A truck's mast rolls on a trolley. One upright plate per side links its rollers to the mast's base. Datum: the front load roller's axis; "behind" is toward the rear.

- Load rollers sit on welded stubs with 24.8 mm spigots: one at the datum, one 675 mm behind and 1 mm higher. They push with 41 kN up and 17 kN down, about 25 mm outside the plate.
- Preload rollers have 24 mm eccentric collars: 130 behind and 49.5 above; 555 behind and 48.5 below.
- The mast's base plate lies under the plate, its top 114.5 below, from 295 to 25 behind. A cross-plate stands at 295 behind. A tie's upper face lies 160.5 above.
- An end stop meets the face 25 behind; ahead of it, stay above 99.5 below.
- The left plate also carries the reach cylinder: two lugs, welded to its inner face from 25 to 75 ahead and within 38 of the datum's height, take 18 kN along the truck, and up to 64 kN if the trolley jams, 76 mm inside the plate.
- A proximity switch, range 8 mm, looks down from 185.5 above, 114 to 140 behind. It must sense the drawn-in position.
- The rear wall is 765 behind. From 320 behind back to it, the truck's floor lies 114.5 below.
- 120 a year.

All interfaces lie in one plane, so this is a flat plate: 25 mm S355, laser-cut, with the holes drilled and reamed in a jig.

Thickness follows from the rollers, which push outside the plate. Measured to the plate's middle, 41 kN × 37.5 mm = 1.5 kN·m bends it sideways; spread over 200 mm of plate, that is 74 MPa. In its own plane it is stiff: 17 kN × 380 mm on a depth of 267 mm gives 22 MPa. The cylinder's 18 kN × 88.5 mm = 1.6 kN·m bends the left plate too: over 200 mm, 76 MPa, at right angles to the 74. Together they come to 130 MPa at most, and S355 this thick yields at 345. If the trolley jams, the cylinder's 64 kN bends the plate with 5.7 kN·m, 272 MPa, and pulls it with another 13. With the roller's 74 that is 328 MPa at most, only 5% below yield, and the 200 mm is an estimate: block the first trolley, push it at full pressure, and check the left plate for a lasting bend.

It is 825 mm long, ends 15 mm before the rear wall, and reaches up to the tie's upper face. In front it ends flush with the cylinder's lugs; behind the base plate its lower edge rises 8 mm, to clear the floor. The stub holes are 25 mm. The two collar holes are reamed to 24 mm, because the collars turn in them to set the preload.

The front lower corner is cut away up to 94.5 mm below the datum. That clears the end stop by 5 mm and leaves the upright face that strikes it.

A 40 mm long flag on the upper edge ends 4 mm under the switch, half its range. Cut with the plate, it needs no bracket.

The part in CadQuery (millimetres):

```python
"""Trolley side. The flag on its upper edge is the home switch's target.

X points ahead and Y up; the brief's datum, the front load roller's axis, is at (130, 224.5).
"""

import cadquery as cq

SIDES = (-1, 1)
PLATE = 25
BODY_FRONT = -10
LEG_TOP = 410
RAIL = (200, 70, 25)
RAIL_Z = 225
TRACK_LOW, TRACK_HIGH = (RAIL_Z + s * (RAIL[0] / 2 - RAIL[2]) for s in SIDES)
RAIL_FOOT = RAIL_Z - RAIL[0] / 2
HOME_FLAG = (BODY_FRONT, 30, LEG_TOP - 4)  # rear, front and top; it leaves the switch after about 25 of reach
STUB_HOLE = 25
REACH_ROLLER_D = 149
FOLLOWER_D = 52
FOLLOWER_COLLAR = (24, 18)
TROLLEY_REAR = -620
TROLLEY_FRONT = 205
TROLLEY_BACK = -165
TROLLEY_TOP = 385
MAST_FOOT = 110
STOP_NOTCH = (105, 478, RAIL_FOOT + 5)  # the front lower corner passes over the end stop: the face that meets the stop, the inner edge of the base plate's notch (not used here), the top
REACH_ROLLERS = [(130, TRACK_LOW + REACH_ROLLER_D / 2), (-545, TRACK_HIGH - REACH_ROLLER_D / 2)]
FOLLOWERS = [(0, TRACK_HIGH - FOLLOWER_D / 2), (-425, TRACK_LOW + FOLLOWER_D / 2)]


def drill(places, d):
    """Cutters for holes through the plate."""
    return cq.Workplane("XY").pushPoints(places).circle(d / 2).extrude(PLATE)


face, _, sill = STOP_NOTCH
plate = (
    cq.Workplane("XY")
    .moveTo(TROLLEY_REAR, MAST_FOOT + 60)
    .lineTo(TROLLEY_REAR + 50, MAST_FOOT + 8)
    .lineTo(TROLLEY_BACK - 40, MAST_FOOT + 8)
    .lineTo(TROLLEY_BACK, MAST_FOOT)
    .lineTo(face, MAST_FOOT)
    .lineTo(face, sill - 5)
    .tangentArcPoint((face + 5, sill), relative=False)
    .lineTo(TROLLEY_FRONT - 30, sill)
    .lineTo(TROLLEY_FRONT, MAST_FOOT + 45)
    .lineTo(TROLLEY_FRONT, TROLLEY_TOP - 40)
    .lineTo(TROLLEY_FRONT - 40, TROLLEY_TOP)
    .lineTo(TROLLEY_REAR + 70, TROLLEY_TOP)
    .lineTo(TROLLEY_REAR, TROLLEY_TOP - 70)
    .close()
    .extrude(PLATE)
)

rear, front, top = HOME_FLAG
flag = cq.Workplane("XY", origin=(rear, TROLLEY_TOP, 0)).box(front - rear, top - TROLLEY_TOP, PLATE, centered=False)

result = (
    plate.union(flag)
    .cut(drill(REACH_ROLLERS, STUB_HOLE))
    .cut(drill(FOLLOWERS, FOLLOWER_COLLAR[0]))
)
```
